Removable weather cover for the front and middle of a jet drone. Datum: the ground under mid-length; x aft, z up, mm.
- Side plates, and a bulkhead's tabs in line with them: outer faces 268 apart; M3 at (−153, 156) and (−336, 202) in the plates, (−178, 318) in the tabs.
- Roof z 340; forward of x −145 it falls 97 in 425.
- Next covers: x −497.5 and 140.6.
- Filler at x 0: 72 across, twelve M3 on an 88 circle, the first 15° off the x axis.
- Slope, measured along it: hatch centred at x −267, way 130 × 160, M3 at ±71 by ±86, plus (71, 0) and (−71, −15), aft and right being plus. Air screen centred 284 from the roof's edge, way 112 × 216, M3 at ±63 by 0 and ±115.
- Slope stiffeners: M3 at (−370.5, 281).
- Keep clear: engine opening, 118 across, at (−442, 184); beam at x −362 to −346, up to z 183; left-hand switch, 22 across, at (118, 137).
- 25 a year.

At 25 a year a folded skin needs no special tools. Roof, front slope and both sides come from one laser-cut sheet of 0.8 mm 5052-H32: the slope is bent first, then the sides.

The sides fold from the roof only. Beside the slope they meet it edge to edge, and the two stiffeners tie them together. The front and rear edges stop about 1 mm short of the next covers.

The lower edge runs at z 147, below the lowest screws. In front it steps up over the beam to z 258, leaving the engine free. A 28 mm cut on the left clears the switch.

Side and filler screw holes are 4 mm for M3, since bends lie between them and their positions vary. The hatch's holes are 4.2 mm for clinch nuts, so it opens from outside with one tool. Cut edges are brushed back 0.2 mm, and the cover is powder-coated white.

CAD program (CadQuery, mm):

```python
"""Main cover."""

import math
import cadquery as cq

LENGTH = 570  # middle to nose and to tail
SIDE = 134  # centre line to the outer face of a side frame
ROOF = 340
COVER_T = 0.8
CLEAR = {3: 3.4, 4: 4.5, 5: 5.5, 6: 6.6}  # ISO 273 medium
FLOAT = {3: 4, 5: 6.6}  # where bends or welds lie between the holes
CLINCH = {3: 4.2, 4: 5.4, 5: 6.4}  # holes for self-clinching nuts and stand-offs
BRUSHED_BREAK = 0.2  # brushed off the cut edges of covers, hatches, pans, doublers and end frames
NOSE_KNEE, NOSE_TOP = 145, 243
TAIL_KNEE = 140
NOSE_SEAM, SEAM = 497, 1
HEM = 147
CUT_OUT = [(288, HEM), (323, 180), (344, 184), (394, 258)]  # the covers' edge round an engine
COVER_SCREWS = [(153, 156), (336, 202)]
ROOF_SCREW = (178, 318)
WINDOW = (112, 216)
SCREEN_SCREWS = (126, 115)
FRONT_SCREEN = 284
HATCH_X = 267
HATCH_WAY = (130, 160)
HATCH_SCREWS = (142, 86)
HATCH_KEY = 15  # one screw stands so far out of its row: a hatch, and the compass on it, go on one way only
STRINGER_SCREW = (233, 6.5)  # along the slope from the knee, and under the skin
SWITCH_X = 118
SWITCH_Z = 137
FILLER_PCD = 88
FILLER_SCREWS = 12
FILLER_HOLE = 72
BOTH = (-1, 1)
NOSE_ANGLE = math.atan2(ROOF - NOSE_TOP, LENGTH - NOSE_KNEE)
NOSE_SLOPE = cq.Plane(
    origin=(-NOSE_KNEE, 0, ROOF),
    xDir=(-math.cos(NOSE_ANGLE), 0, -math.sin(NOSE_ANGLE)),
    normal=(-math.sin(NOSE_ANGLE), 0, math.cos(NOSE_ANGLE)),
)


def nose_roof(x):
    return ROOF - (-x - NOSE_KNEE) * math.tan(NOSE_ANGLE)


SCREEN_HOLES, HATCH_HOLES = (
    [(a * pitch / 2, b * half if b else key * (a > 0)) for a in BOTH for b in (-1, 0, 1)]
    for (pitch, half), key in ((SCREEN_SCREWS, 0), (HATCH_SCREWS, HATCH_KEY))
)
SKIN = SIDE + COVER_T
SKIN_FLAT = SKIN - 2 * COVER_T  # where the covers' bends begin
stringer = NOSE_SLOPE.toWorldCoords((STRINGER_SCREW[0], 0, -COVER_T - STRINGER_SCREW[1]))
STRINGER_HOLE = (-stringer.x, stringer.z)


def slope_opening(along, size, radius, diameter, screws):
    """Cutter for a rounded opening in the front slope and the screw holes round it."""
    sketch = cq.Sketch().rect(*size).vertices().fillet(radius).reset().push(screws).circle(diameter / 2)
    plane = cq.Plane(origin=NOSE_SLOPE.toWorldCoords((along, 0, 0)), xDir=NOSE_SLOPE.xDir, normal=NOSE_SLOPE.zDir)
    return cq.Workplane(plane).placeSketch(sketch).extrude(2, both=True)


def main_cover_blank():
    """Roof, front slope and both sides are folded from one sheet; two stringers tie the slope to the sides."""
    rear, knee, tip = TAIL_KNEE - SEAM / 2, 4 - NOSE_KNEE, -478
    shoulder = ROOF - 2 * COVER_T

    # roof with its two bends
    base = cq.Workplane(origin=(knee, 0, ROOF - 10))
    inside = (
        base.box(rear - knee, 2 * SIDE, 10 - COVER_T, centered=(False, True, False))
        .edges("|X and >Z").fillet(COVER_T)
    )
    roof = (
        base.box(rear - knee, 2 * SKIN, 10, centered=(False, True, False))
        .edges("|X and >Z").fillet(2 * COVER_T)
        .cut(inside)
    )

    # front slope, bent at the knee
    edge = SEAM / 2 - NOSE_SEAM
    inner_knee = (-NOSE_KNEE + COVER_T * math.tan(NOSE_ANGLE / 2), ROOF - COVER_T)
    slope = (
        cq.Workplane("XZ")
        .polyline([
            (knee + 6, ROOF),
            (-NOSE_KNEE, ROOF),
            (edge, nose_roof(edge)),
            (edge + COVER_T * math.sin(NOSE_ANGLE), nose_roof(edge) - COVER_T * math.cos(NOSE_ANGLE)),
            inner_knee,
            (knee + 6, ROOF - COVER_T),
        ])
        .close()
        .extrude(SKIN_FLAT, both=True)
        .edges(cq.selectors.NearestToPointSelector((-NOSE_KNEE, 0, ROOF))).fillet(2 * COVER_T)
        .edges(cq.selectors.NearestToPointSelector((inner_knee[0], 0, inner_knee[1]))).fillet(COVER_T)
    )

    # sides
    screws = (
        cq.Workplane("XZ", origin=(0, SIDE, 0))
        .pushPoints([(-x, z) for x, z in COVER_SCREWS + [ROOF_SCREW, STRINGER_HOLE]])
        .circle(FLOAT[3] / 2)
        .extrude(3, both=True)
    )
    panel = (
        cq.Workplane("XZ", origin=(0, SKIN, 0))
        .polyline([
            (rear, HEM),
            (rear, shoulder),
            (knee - 10, shoulder),
            (tip, nose_roof(tip) - 0.3),
            (tip, CUT_OUT[-1][1]),
            *[(-x, z) for x, z in CUT_OUT[::-1]],
        ])
        .close()
        .extrude(COVER_T)
        .edges("|Y").filter(lambda e: tip + 1 < e.Center().x < knee - 11).fillet(3)
        .cut(screws)
    )

    switch = (
        cq.Workplane("XZ", origin=(SWITCH_X, -SIDE, SWITCH_Z))
        .circle(28 / 2)
        .extrude(3, both=True)
    )
    filler = (
        cq.Workplane(origin=(0, 0, ROOF))
        .circle(FILLER_HOLE / 2)
        .polarArray(FILLER_PCD / 2, 15, 360, FILLER_SCREWS)
        .circle(FLOAT[3] / 2)
        .extrude(3, both=True)
    )
    hatch_along = (HATCH_X - NOSE_KNEE) / math.cos(NOSE_ANGLE)
    return (
        roof.union(slope)
        .union(panel)
        .union(panel.mirror("XZ"))
        .cut(switch)
        .cut(filler)
        .cut(slope_opening(hatch_along, HATCH_WAY, 12, CLINCH[3], HATCH_HOLES))
        .cut(slope_opening(FRONT_SCREEN, WINDOW, 6, CLEAR[3], SCREEN_HOLES))
    )


def is_bend(edge):
    """The long lines where a bend runs into the flat sheet, at the knee and along the roof."""
    c = edge.Center()
    at_knee = abs(c.x + NOSE_KNEE) < 1
    along_roof = c.z > ROOF - 3 and abs(c.y) > SKIN_FLAT - 1
    return edge.Length() > 260 and (at_knee or along_roof)


def is_brushed(edge):
    """Cut edges, but not those of screw holes and other small features."""
    shortest = max(CLEAR.values()) * (math.pi if edge.IsClosed() else 1)
    return edge.Length() > shortest and not is_bend(edge)


blank = main_cover_blank()

result = blank.edges().filter(is_brushed).chamfer(BRUSHED_BREAK)
```
